Design the lining of a fixed steel tube through which a robot's cables pass. The tube is 143 mm long with a 54 mm bore, and its upper end is 60 mm across, with a 0.8 mm chamfer inside and out. The cables lie in one greased sleeve of 31 mm, which twists by up to 167° each way and rubs along the wall; it must not meet a sharp edge at either end. Above the tube, the lining also holds a rubber boot that keeps dust out. The boot's bead is 4 mm high with a free bore of 55 mm, and must be trapped between the tube's end and the lining. The lining goes in from above once the tube is fixed, and nothing else may be needed to hold it. Yearly need: 400.

A sleeve that twists and slides for years wants a smooth, slippery wall, so I turn the liner from acetal tube. It is 54.3 mm outside, a 0.3 mm press in the tube, and its 50 mm bore leaves the 31 mm sleeve free to wander. Nothing else keeps the liner from turning or lifting, and over 54 mm, acetal shrinks 0.0053 mm more than steel for each degree. A press of 0.08 mm would be gone after 15 °C of cooling; of this one, 20 °C leaves 0.19 mm. Chilled from 20 to -18 °C, the liner shrinks by 0.23 mm and goes in against the last 0.07 mm.

Both mouths have full radii: 1.2 mm below, which opens the bore to 52.4 mm, and 2 mm above, which opens it to 54 mm. The lower end stands 2 mm out of the tube, so the cables never touch the steel edge. Cones to the same diameters, 6 and 8 mm long, would each end in an unbroken corner of the liner itself, 101° below and 104° above, and a sleeve that leaves at a slant could rub on it.

Above the tube a 58 mm neck, 4 mm high, seats on the tube's end and sets the depth. It stretches the boot's 55 mm bead by 5%. A 62 mm rim over the neck, 4 mm thick, traps the bead from above, and the tube's end, 58.4 mm across its flat and 60 mm below the chamfer, keeps it from slipping down.

CAD program (build123d, mm):

```python
"""Tube liner. z points up and counts from the underside of the robot's foot; the steel tube reaches from z = 93 to 236."""

from typing import NamedTuple
from build123d import *

DECK_UNDER = 97
GEAR_ROOF = 221
TURRET_DECK = GEAR_ROOF + 13


def stepped(*steps):
    """The outline (radius, z) of a shaft or bore: z at one end, then a diameter and the z at which it ends, and so on."""
    return [(d / 2, z) for d, start, end in zip(steps[1::2], steps[::2], steps[2::2]) for z in (start, end)]


def eased(profile, size):
    """The outline with a chamfer at both ends; a negative size opens a bore's mouths."""
    (r0, z0), *middle, (r1, z1) = profile
    return [(r0 - size, z0), (r0, z0 + abs(size)), *middle, (r1, z1 - abs(size)), (r1 - size, z1)]


class Turning(NamedTuple):
    outside: list
    bore: list = None


TUBE_BORE, TUBE_TOP, LINER_BORE, LINER_RIM, RIM_HIGH = 54, TURRET_DECK + 2, 50, 62, 8
LINER_NECK = (58, TUBE_TOP + 4)
LINER_PRESS = 0.3  # acetal shrinks more than steel, and must still grip in the cold
LOWER_MOUTH, UPPER_MOUTH = 1.2, 2  # full radii, so that the cables' sleeve meets no corner
TUBE_LINER = Turning(eased(stepped(DECK_UNDER - 6, TUBE_BORE + LINER_PRESS, TUBE_TOP, *LINER_NECK, LINER_RIM, TUBE_TOP + RIM_HIGH), 0.4),  # the cables' sleeve slides in it, and its rim carries the boot
                     stepped(DECK_UNDER - 6, LINER_BORE, TUBE_TOP + RIM_HIGH))


def turned(profile):
    """The solid of a profile (radius, z) about z."""
    with BuildPart() as part:
        with BuildSketch(Plane.XZ):
            Polygon(*profile, align=None)
        revolve(axis=Axis.Z)
    return part.part


def blank(piece):
    (_, start), (_, end) = piece.outside[0], piece.outside[-1]
    return turned(piece.outside + (piece.bore or [(0, start), (0, end)])[::-1])


with BuildPart() as liner:
    add(blank(TUBE_LINER))
    for end, radius in ((0, LOWER_MOUTH), (-1, UPPER_MOUTH)):
        fillet(liner.faces().sort_by(Axis.Z)[end].inner_wires()[0].edges(), radius)

result = liner.part
```
